Two parallel rails form the lower arm of a mobile robot. They need a tie near their upper ends, so that the frame can't lean over sideways.

The rails are 30 mm square steel tube with 3 mm walls, and their inner faces are 276.2 apart. The tie's centre line lies 50 below the elbow pivot, measured along the rails, and 5 behind the rails' own centre line. The next tie is 285 further down.

On a side slope of 15 degrees, the boom and its load push about 100 N sideways at the elbow. The arm works outdoors in rain and is coated after assembly. We build 30 arms a year, one tie in each.

As the frame tries to lean, each corner of the bay takes about a quarter of the side force times the bay's height: 100 N × 285 / 4 = 7 N m. A 20 mm square tube with 2 mm walls has a section modulus of some 750 mm³, so it sees about 10 MPa. The size is therefore ample. Its back lies flush with the rails' backs, and 10 mm of rail stay free in front of it for a fillet weld.

It is S355, like structural tube for the rails, so it welds to them without trouble. The ends are sawn square at 276.2, and the piece also sets the rails' distance while they are tacked.

Once both ends are welded shut, the air inside has no way out. A 3 mm hole in one wall at mid-length vents it during welding and baking. With that wall turned downward it also drains.

The part in CadQuery (millimetres):

```python
"""Top cross. It lies along z, from one rail's inner face to the other's; +x points down the rails."""

import cadquery as cq

HULL_Y = 135
TUBE = 30
BUSH_FLANGE = 1.5
PIVOT_PLAY = 0.1
SHIMS = 1.5  # on each side of a rail's end at its pivot; they are moved from one side to the other to suit the welded widths
ARM_Y = HULL_Y + SHIMS + PIVOT_PLAY + BUSH_FLANGE + TUBE / 2
TOP_CROSS = 20
TOP_CROSS_WALL = 2

result = (
    cq.Workplane("XY")
    .rect(TOP_CROSS, TOP_CROSS)
    .extrude(2 * ARM_Y - TUBE)
    .edges("|Z")
    .fillet(TOP_CROSS_WALL)
    .faces(">Z")
    .workplane()
    .rect(TOP_CROSS - 2 * TOP_CROSS_WALL, TOP_CROSS - 2 * TOP_CROSS_WALL)
    .cutThruAll()
    .copyWorkplane(cq.Workplane("YZ", origin=(TOP_CROSS / 2, 0, ARM_Y - TUBE / 2)))
    .circle(3 / 2)
    .cutBlind(-TOP_CROSS_WALL)  # vent
)
```
